Each digit of a robot hand is curled by a line that a servo winds in. Design the drum that sits on the servo's horn.

With z 0 on the horn's face: the horn is 20.5 mm across and has M2 threads, 2 mm deep, on a 16 mm circle at every 45°. An 8 mm boss stands 2 mm high in the middle. The nearest wall is 13.1 mm from the axis, and 5 mm of height is free.

The line is a 0.99 mm monofilament, pulled with up to 113 N. Its centre should run at 11 mm radius, which sets the closing speed. The drum winds in up to 45 mm and pays out 4 mm from the straight position. The line ends in a knot, and a knot is its weakest place, so keep the full pull off it. Dry room, servo below 50 °C, 500 a year.

At 11 mm radius, 113 N makes 1.24 N m. Four screws on the 16 mm circle share it at 1.24/(0.008 x 4) = 39 N each, which printed PLA can carry. I print the drum solid, on its horn face, in 0.1 mm layers.

The groove's root has a radius of 10.5 mm, so the line's centre runs at 11 mm. The rim is 12.5 mm, which leaves 0.6 mm to the wall. Winding 49 mm takes 255°. The groove is wide enough for one more dead turn, whose friction takes most of the pull before the knot. Its upper side slopes, so it prints without support.

An 8.2 mm bore centres the drum on the boss. It runs through the whole 4.5 mm, which leaves 2.5 mm above the boss for the knot, and a slanted 1.5 mm hole leads the line out to the groove. The M2 x 6 countersunk screws sit 0.3 mm deep and enter the horn by 1.8 mm.

The model, in FreeCAD:

```python
"""Pulley. z = 0 lies on the horn, whose boss centres it. The knot lies over the boss."""

import FreeCAD as App
import Part
from FreeCAD import Vector
from math import cos, radians, sin

XM_HORN_PCD = 16
XM_SHAFT_D = 8
PULLEY_R, PULLEY_RIM_R, PULLEY_T, PULLEY_SUNK, TENDON_D = 11, 12.5, 4.5, 0.3, 0.99
GROOVE_Z = (0.7, 2.5, 4)  # floor, top of the root and top of the slope: room for a dead turn, which takes the pull off the knot
PLAY = 0.2
Z = Vector(0, 0, 1)


def circle_of(diameter, angles):
    return [(diameter / 2 * cos(radians(a)), diameter / 2 * sin(radians(a))) for a in angles]


PULLEY_HOLES = circle_of(XM_HORN_PCD, (0, 90, 180, 270))


def countersunk_hole(mouth, out, depth, across, sunk):
    """For M2 countersunk screws."""
    sink = Part.makeCone(across / 2, 2.2 / 2, (across - 2.2) / 2, mouth - out * sunk, -out)
    shank = Part.makeCylinder(2.2 / 2, depth, mouth, -out)
    head = Part.makeCylinder(across / 2, sunk, mouth, -out)
    return [sink, shank, head]


def turned(*corners):
    """A profile of (radius, z) revolved about z."""
    points = [Vector(r, 0, z) for r, z in corners]
    profile = Part.Face(Part.makePolygon(points + points[:1]))
    return profile.revolve(Vector(0, 0, 0), Z, 360)


root, (floor, shoulder, rim) = PULLEY_R - TENDON_D / 2, GROOVE_Z
pulley = turned((0, 0), (PULLEY_RIM_R, 0), (PULLEY_RIM_R, floor), (root, floor), (root, shoulder), (PULLEY_RIM_R, rim), (PULLEY_RIM_R, PULLEY_T), (0, PULLEY_T))
for x, y in PULLEY_HOLES:
    for tool in countersunk_hole(Vector(x, y, PULLEY_T), Z, PULLEY_T, 4.5, PULLEY_SUNK):
        pulley = pulley.cut(tool)
pulley = pulley.cut(Part.makeCylinder((XM_SHAFT_D + PLAY) / 2, PULLEY_T))
pulley = pulley.cut(Part.makeCylinder(1.5 / 2, PULLEY_R, Vector(0, 0, 3.7), Vector(1, 1, -1 / 4)))

result = pulley.removeSplitter()
Part.show(result)
```
